Wire pulled tight round a stator's teeth must not touch the steel, and this part keeps it off inside one slot. The slot lies between two 4 mm teeth 60° apart; from the motor's axis its sides run from 9.1 to 13.5 mm, its floor is at 13.9 mm, and its mouth between the tooth shoes is 2.6 mm wide and must stay open for a winding needle. The stack is 19.95 mm long, with a 1 mm insulating plate on each end whose windows follow the slot. The motor runs on 24 V, the winding may reach 130 °C, and 6,000 are needed a year.

Copper space is short, so the wall must be thin. PET film of 0.2 mm is ample for 24 V and tough enough for wire under tension. I cut it flat by laser and fold it hot over a form, which needs no mould.

It follows the slot's sides and floor in one piece. A flap of 1.8 mm at each edge turns in behind the tooth shoe and ends at the mouth, so the shoe's back is covered and the needle still passes. The flaps also trap the liner in the slot.

The length is 21.55 mm, so each end stands 0.8 mm out of the steel and into the end plate's window. The joint between the two insulators is then overlapped, with no bare edge for the wire to find.

The model, in build123d:

```python
"""Slot liner."""

import math
from build123d import *

TEETH = 6
SHEET_T, SHEETS = 0.35, 57  # stacked to height, within half a sheet
TOOTH_W = 4
SHOE_BACK, YOKE_FACE = 9.1, 13.5  # from the axis, along a tooth
SLOT_FLOOR = 13.9  # from the axis, along a slot
SLOT_MOUTH = 2.6
LINER_T, LINER_BEND_R, LINER_FLAP = 0.2, 0.2, 1.8
LINER_PROUD = 0.8
STACK_L = SHEETS * SHEET_T
LINER_L = STACK_L + 2 * LINER_PROUD
HALF_PITCH = 180 / TEETH


def slot_wall(inset=0):
    """Corners of one slot's wall from shoe to shoe; the slot follows the tooth on +x. inset moves the wall into the slot."""
    sin, cos = math.sin(math.radians(HALF_PITCH)), math.cos(math.radians(HALF_PITCH))
    shoe, yoke, side = SHOE_BACK + inset, YOKE_FACE - inset, TOOTH_W / 2 + inset
    half = [(shoe, (shoe * sin - SLOT_MOUTH / 2) / cos), (shoe, side), (yoke, side), (yoke, (SLOT_FLOOR - inset - yoke * cos) / sin)]
    return [Vector(u, v) for u, v in half] + [Vector(u, -v).rotate(Axis.Z, 2 * HALF_PITCH) for u, v in half[::-1]]


def liner_line(inset):
    """The liner's corners at a depth in its film; the flaps lie behind the shoes."""
    wall = slot_wall(inset)
    flap = lambda tip, root: root + (tip - root).normalized() * (LINER_FLAP - inset)
    return [flap(wall[0], wall[1]), *wall[1:-1], flap(wall[-1], wall[-2])]


back, face = liner_line(0), liner_line(LINER_T)
with BuildPart() as liner:
    with BuildSketch():
        with BuildLine():
            FilletPolyline(*back, radius=LINER_BEND_R + LINER_T)
            FilletPolyline(*face, radius=LINER_BEND_R)
            Line(back[0], face[0])
            Line(back[-1], face[-1])
        make_face()
    extrude(amount=LINER_L, dir=(0, 0, 1))

result = liner.part
```
